To set the zero of a robot's shoulder, a fitter lays a gauge against a small lug on the arm. The lug sits on a flat aluminium face, 8 mm thick, whose rounded end has a 28 mm radius about the joint's axis. Six M4 countersunk heads, 9 mm across, lie flush in that face on a 32 mm circle and must stay free for the key. The gauge needs an edge at least 2 mm beyond the rounded end, from straight outward to 55° above. It is only touched by hand, indoors. Sixty a year, the same for both arms.

The free band is narrow: the screw heads reach out to 20.5 mm, and the face ends at 28. An arc from 21 to 31 mm radius fits it. It clears the heads by 0.5 mm and stands 3 mm past the rounded end, where the gauge finds its edge. The ends are full rounds beyond 0 and 55°, so the whole span is usable. But the outer edge runs round the joint's own axis and stays in place as the arm turns, so by itself it can't set the angle. The gauge must also bear on one of the lug's round ends.

Two M3 screws hold it, one at each end of the span. They sit at 24.5 mm radius, not on the arc's middle at 26. At 26 an M3 thread would leave only 0.5 mm of metal to the edge of the face below; at 24.5 it leaves 2 mm.

A flat outline with two holes is a laser job in 4 mm 5052 sheet. The holes are drilled in a jig, because they place the lug, and tumbling takes the sharp edges off. The lug is symmetric, so it serves either arm.

The part in build123d (millimetres):

```python
"""Zero lug. The joint's axis is z, and z = 0 lies on the arm's face; +x runs through the middle of the span, 27.5 degrees above straight outward."""

import math
from build123d import *

CLEARANCE = {2.5: 2.9, 3: 3.4, 4: 4.5, 5: 5.5, 6: 6.6, 8: 9}
ZERO_LUG, ZERO_LUG_R, ZERO_LUG_ANGLES = (21, 31, 4), 24.5, (0, 55)  # a gauge is laid against this lug to set the shoulder's zero: radii and thickness, and where its screws stand
TOP = (Align.CENTER, Align.CENTER, Align.MAX)
X = Vector(1, 0, 0)
Z = Vector(0, 0, 1)


def polar(r, angle):
    return r * math.cos(math.radians(angle)), r * math.sin(math.radians(angle))


def frame(origin, z_dir, x_dir, side=1):
    """A place on the left half; side -1 gives its twin on the right."""
    origin, z_dir, x_dir = (Vector(side * v.X, v.Y, v.Z) for v in map(Vector, (origin, z_dir, x_dir)))
    return Plane(origin, x_dir, z_dir).location


def on_z(z, spots, way=1, side=1):
    return [frame((x, y, z), Z * way, X, side) for x, y in spots]


def at_z(z):
    return Plane.XY.offset(z)


def drill(places, d, depth, mouth=0):
    """Holes along -z of each place, with a 90 degree mouth of that diameter."""
    with Locations(*places):
        Cylinder(d / 2, depth, align=TOP, mode=Mode.SUBTRACT)
        if mouth:
            Cone(d / 2, mouth / 2, (mouth - d) / 2, align=TOP, mode=Mode.SUBTRACT)


def clear(places, m, depth):
    drill(places, CLEARANCE[m], depth)


def arc_slot(plane, inside, outside, start, end):
    with BuildSketch(plane) as sketch:
        with BuildLine(mode=Mode.PRIVATE):
            arc = CenterArc((0, 0), (inside + outside) / 2, start, end - start)
        SlotArc(arc, outside - inside)
    return sketch.sketch


def zero_lug_screws(z):
    return on_z(z, [polar(ZERO_LUG_R, angle - sum(ZERO_LUG_ANGLES) / 2) for angle in ZERO_LUG_ANGLES])


(inside, outside, thick), span = ZERO_LUG, ZERO_LUG_ANGLES[1] - ZERO_LUG_ANGLES[0]
with BuildPart() as part:
    extrude(arc_slot(at_z(0), inside, outside, -span / 2, span / 2), thick)
    clear(zero_lug_screws(thick), 3, thick)

result = part.part
```
